- Keeps one end of a padlock's cable in the body for good, and lets it swivel when the other end is free.
- 300,000 a year.
- Datum: the lock's top face, mm.
- Body: the top wall is 1.8 thick with a Ø3.9 hole. Under it is a pocket Ø5.4 and 1.6 high. The body is in two halves that close round the part, so it need not pass the hole.
- Cable: 2 mm steel rope in a 2.6 jacket, stripped at the end. It leaves upward, level with its other end, 5.7 above the top face.
- Pull: 150 N upward.
- Rain and rubbing.

Since the body closes round it, the anchor can simply be a headed pin. Cold heading in bolt steel 23MnB4 forms the head and the hole for the rope, with no turning at all.

The head is 5.2 mm across and 1.2 mm thick, with play all round so that it swivels. Allowing for its rounded edge and the fillet at the shank's foot, it bears on a ring between 4.1 and 4.6 mm, about 3.4 mm², so 150 N presses with 44 MPa on average. A cast zinc wall takes that.

The 3.7 mm shank runs up to 5.7 mm above the body. The rope's hole is 2.2 mm wide and 6 mm deep, which is under three diameters and so still within reach of a heading punch. After nickel plating, swaging presses six flats, 3.3 mm across, over the same 6 mm and shuts the hole on the bare rope. A pull test must show that this grip holds.

CAD program (FreeCAD, mm):

```python
"""Cable anchor, a headed pin. Origin at the mouth of the rope's hole, 5.7 above the lock's top face.
END_TOP and ANCHOR_Z are heights above the lock's base."""

import math

import FreeCAD as App
import Part
from FreeCAD import Vector

PLAY = 0.1  # a side, on all that slides or turns
FIT = 2 * PLAY
END_TOP = 45.2
END_D = 3.7
CRIMP_AF = 3.3
ANCHOR_CRIMP = 6
CUP_D, SWAGED_D = 2.2, 1.8  # the hole that takes the bare 2 mm rope, and hole and rope once swaged
ANCHOR_Z, ANCHOR_D, ANCHOR_T, HEADED_R = 36.4, 5.2, 1.2, 0.3

swaged = True

foot, top = ANCHOR_Z - END_TOP, ANCHOR_Z + ANCHOR_T - END_TOP

# A headed blank with a hole for the rope
head = Part.makeCylinder(ANCHOR_D / 2, ANCHOR_T, Vector(0, 0, foot))
head = head.makeFillet(HEADED_R, [e for e in head.Edges if isinstance(e.Curve, Part.Circle)])

shank = Part.makeCylinder(END_D / 2, -top, Vector(0, 0, top))
shank = shank.makeFillet(
    HEADED_R,
    [e for e in shank.Edges if isinstance(e.Curve, Part.Circle) and abs(e.Curve.Center.z) < 1e-6],
)

result = head.fuse(shank)
root = [
    e for e in result.Edges
    if isinstance(e.Curve, Part.Circle)
    and abs(e.Curve.Radius - END_D / 2) < 1e-6
    and abs(e.Curve.Center.z - top) < 1e-6
]
result = result.makeFillet(FIT, root)

hole_d = SWAGED_D if swaged else CUP_D
result = result.cut(Part.makeCylinder(hole_d / 2, ANCHOR_CRIMP, Vector(0, 0, -ANCHOR_CRIMP)))

# swaging presses six flats on it and shuts the hole
if swaged:
    corner_r = CRIMP_AF / math.cos(math.pi / 6) / 2
    corners = [
        Vector(corner_r * math.cos(i * math.pi / 3), corner_r * math.sin(i * math.pi / 3), -ANCHOR_CRIMP)
        for i in range(6)
    ]
    hexagon = Part.Face(Part.makePolygon(corners + corners[:1]))
    crimp = Part.makeCylinder(END_D, ANCHOR_CRIMP, Vector(0, 0, -ANCHOR_CRIMP)).cut(
        hexagon.extrude(Vector(0, 0, ANCHOR_CRIMP))
    )
    result = result.cut(crimp)

Part.show(result)
```
